- Senses a metal foil's movement by capacitance, and stops the foil under overload. Two signals are wanted: their difference must follow the pressure, while a change of gap moves both.
- Heights count from the resting foil's upper face.
- Foil: 45 mm free diameter. It domes by 1.7 µm at full scale. The sensing face stands 0.1 mm above it.
- Seat: a ring from 41 to 48 mm diameter, 2.1 mm up, inside a 48.2 mm bore. The opening below is 41 mm.
- Spring washers press down at 6.1 mm, on a ring from 38 to 47 mm, with an estimated 750 N.
- Two contact springs, 1.8 mm across, end at 5.1 mm, at x = 10 and x = -16 mm. They carry the signals away.
- A 2 mm key pin at (-9, -9) reaches down to 4.3 mm.
- Overload: 310 kPa from below.
- Sits in a sealed vacuum at 45 °C, after a bake at about 250 °C.
- 4,000 a year.

The part must insulate, stay flat and give off no gas in a sealed vacuum. Alumina does all three. It is pressed and fired, then ground and lapped where it seats and senses, and metallised. Every feature opens up or down, so the press tool can release it.

- **Electrodes:** a 22 mm centre and a ring from 30 to 37 mm. Their areas are close, 380 and 368 mm², so a gap change moves both alike. The foil's dome moves about twice as far under the centre as under the ring. Moats 0.8 mm wide bound them.
- **Step:** the 40.4 mm face reaches 2 mm below the 48 mm rim, through the opening to the foil.
- **Contacts:** 1 mm metallised holes lead up to 3.5 mm pockets, which keep the springs in place.
- **Key hole:** 2.4 mm wide and blind, it turns the pockets under the springs.
- **Thickness:** 6 mm. With 3.4 mm left between the key hole and a moat, 310 kPa bends it to about 1.24 × 0.31 × 22.5² / 3.4² = 17 MPa, little for alumina.

The model, in CadQuery:

```python
"""Electrode disc. Narrow moats bound the metallised centre and ring: 38.5 and 46.5 pF with their strays, which follow a change of the gap alike.
A metallised hole leads from each to its spring pocket. The lid's key pin turns the pockets under the springs.
Here heights count from the sensing face, 0.1 mm above the resting foil's upper face."""

import cadquery as cq

LEDGE_H = 2
DISC_D = 48
DISC_T = 4
FACE_D = 40.4
CENTRE_D, RING_IN, RING_OUT, MOAT_W, MOAT_DEPTH = 22, 30, 37, 0.8, 0.3
CONTACTS, POCKET_D, POCKET_DEPTH, VIA_D = [(10, 0), (-16, 0)], 3.5, 1, 1
KEY_AT = (-9, -9)
KEY_HOLE = 2.4
KEY_DEPTH = 2.3

disc = (
    cq.Workplane("XY")
    .circle(FACE_D / 2)
    .extrude(LEDGE_H)
    .faces(">Z")
    .workplane()
    .circle(DISC_D / 2)
    .extrude(DISC_T)
)

for inside in (RING_OUT / 2, RING_IN / 2 - MOAT_W, CENTRE_D / 2):
    moat = cq.Workplane("XY").circle(inside + MOAT_W).circle(inside).extrude(MOAT_DEPTH)
    disc = disc.cut(moat)

disc = (
    disc.faces(">Z")
    .workplane(origin=(0, 0, 0))
    .pushPoints(CONTACTS)
    .cboreHole(VIA_D, POCKET_D, POCKET_DEPTH)
    .pushPoints([KEY_AT])
    .hole(KEY_HOLE, KEY_DEPTH)
)

result = disc
```
